Design the case of a motor that drives a robot's greased gear at 3000 rpm. 400 a year are needed.

Datum: the rear end of the gear housing's skirt, forward positive.
- Skirt: 85.02 bore, 90 outside, countersunk M3 holes at +5.85, at 45°, 135°, 225° and 300°.
- Twelve screw heads of the gear, on a 75 circle, reach back to +11.2. Inside them turns the gear's input, as far back as +15.2.
- Stator: 75.95 across, from −6 to −36; windings 71 across reach 6 further at each end. Its 4 mm lead leaves at −39 at 0°, through a 6 mm bush.
- Rotor shaft: 25 mm; front bearing 25 × 37 × 7, from +1 to +8, with a 1.2 mm spring washer in front of it.
- Shaft seal 25 × 32 × 4, which keeps grease out of the motor.
- Rear cover: face at −58, 75.97 spigot, four M3 screws on an 82 circle at 45°.
- Motor heat must pass to the gear housing.

Stator, bearing and gear must run true to one another, and the motor's heat has to leave through metal. One piece turned from 6061 bar serves both.

The body is 90 mm outside and 76 inside. Its 7 mm wall has room for the rear cover's M3 threads, with 1.5 mm of metal left toward the bore. At −6 the bore steps down to 74, and this ledge stops the stator while it is bonded in.

A 9.7 mm front wall closes the motor. It holds the bearing in a 37.01 seat, 8.2 deep for bearing and spring, and its rim takes the four radial M3 threads. The 84.97 spigot ends at +10.7, half a millimetre behind the gear's screw heads. Only a 40 mm collar goes on between them, to +14.2, and holds the seal; this saves length. It stays 1 mm behind the gear's turning input. The uneven screw angles come from the skirt and let the motor go on one way only.

CAD program (CadQuery, mm):

```python
"""Shoulder case. Forward is +z; z = 0 is the joint's split, and the brief's datum, the skirt's rear end, lies at z = -68.2."""

import math
import cadquery as cq

PITCH = {3: 0.5}
TAP_DRILL = {3: 2.5}
lead_in = 0.5  # chamfer on bores, spigots and seats
slip = 0.03  # play of a located or bonded fit, off the shaft
cup_pilot = 1.5
brake_gap = 0.2  # set with a feeler before the disc's set screw is tightened
spring_h = 1.2
CASE_SCREWS = (45, 135, 225, 300)  # uneven, so that the motor goes on one way only

race_z, race, flange = -7, (45, 70, 10), 3.5
cup, spline, spline_screw = 24, (62.8, 85, 10), 4
rotor_seal, ball, ball_shoulder = (25, 32, 4), (25, 37, 7), 28
case_d, stator_d, head, disc, magnet = 90, 76, 6, 4, 8.8
bell_circle, bell_screw, lead = 82, 3, 4
stack = 30

# the heights that follow from the sizes: z = 0 is the split, the motor lies below
lead_hole = lead + 2
race_back = race_z - race[2]
flex_z = race_back - flange + cup_pilot
spline_z = flex_z - cup
spline_back = spline_z - spline[2]
seal_z = spline_back - 1
wall_z = spline_back - spline_screw - 0.5
spring_z = seal_z - rotor_seal[2] - 1
wall_back = spring_z - spring_h - ball[2]
stator_z = wall_back - 1
stack_z = stator_z - head
stator_back = stack_z - stack - head
disc_z = stator_back - 1
magnet_z = disc_z - disc - brake_gap
bell_z = magnet_z - magnet
case_back = bell_z - 2


def polar(r, angle, z=0):
    return cq.Vector(r * math.cos(math.radians(angle)), r * math.sin(math.radians(angle)), z)


def spaced(count, start=0):
    return [start + 360 * k / count for k in range(count)]


def turned(points):
    """A solid of revolution about z, from the radius and z of its section's corners."""
    return cq.Workplane("XZ").polyline(points).close().revolve(360, (0, 0, 0), (0, 1, 0))


def tapped(at, along, size, thread):
    """The cutter of a blind tapped hole, with the drill's tip below the thread."""
    r, mouth = TAP_DRILL[size] / 2, size / 2
    depth = thread + 3 * PITCH[size]
    cutter = turned([(0, -0.6), (mouth, -0.6), (mouth, thread), (r, thread), (r, depth), (0, depth + 0.6 * r)])
    return cutter.val().moved(cq.Plane(origin=at, normal=along).location)


def outline(profile):
    """Radius and z of the corners of a turned section, from rows of diameter, z and, if it has one, the corner's chamfer."""
    corners, points = [cq.Vector(p[0] / 2, p[1], 0) for p in profile], []
    for k, (row, p) in enumerate(zip(profile, corners)):
        sides = (corners[k - 1], corners[(k + 1) % len(corners)])
        points += [p + (q - p).normalized() * row[2] for q in sides] if len(row) > 2 else [p]
    return [(p.x, p.y) for p in points]


case_screw_z = (wall_z + wall_back) / 2

# The motor's case. Its front wall, with the rotor's seal, keeps the gear's grease from motor and brake.
spigot, seal, seat, ledge, heads = spline[1] - slip, rotor_seal[1], ball[1] + 0.01, ball_shoulder, stator_d - 2
profile = [
    (seal, seal_z, 0.3),
    (seal + 8, seal_z, 0.3),
    (seal + 8, wall_z),
    (spigot, wall_z, lead_in),
    (spigot, stator_z),
    (case_d, stator_z, 0.3),
    (case_d, case_back, 0.3),
    (stator_d, case_back, lead_in),
    (stator_d, stack_z),
    (heads, stack_z),
    (heads, wall_back),
    (seat, wall_back, lead_in),
    (seat, spring_z),
    (ledge, spring_z),
    (ledge, spring_z + 1),
    (seal, spring_z + 1),
]
part = turned(outline(profile))

for a in CASE_SCREWS:
    part = part.cut(tapped(polar(spigot / 2, a, case_screw_z), polar(-1, a), 3, 8.7))

for a in spaced(4, 45):
    part = part.cut(tapped(polar(bell_circle / 2, a, case_back), cq.Vector(0, 0, 1), bell_screw, 2 * bell_screw + 4))

motor_lead = (
    cq.Workplane("YZ", origin=(case_d / 2 + 0.6, 0, stator_back + head / 2))
    .circle(lead_hole / 2)
    .extrude(-((case_d - stator_d) / 2 + 0.3 + 0.6))
)

result = part.cut(motor_lead)
```
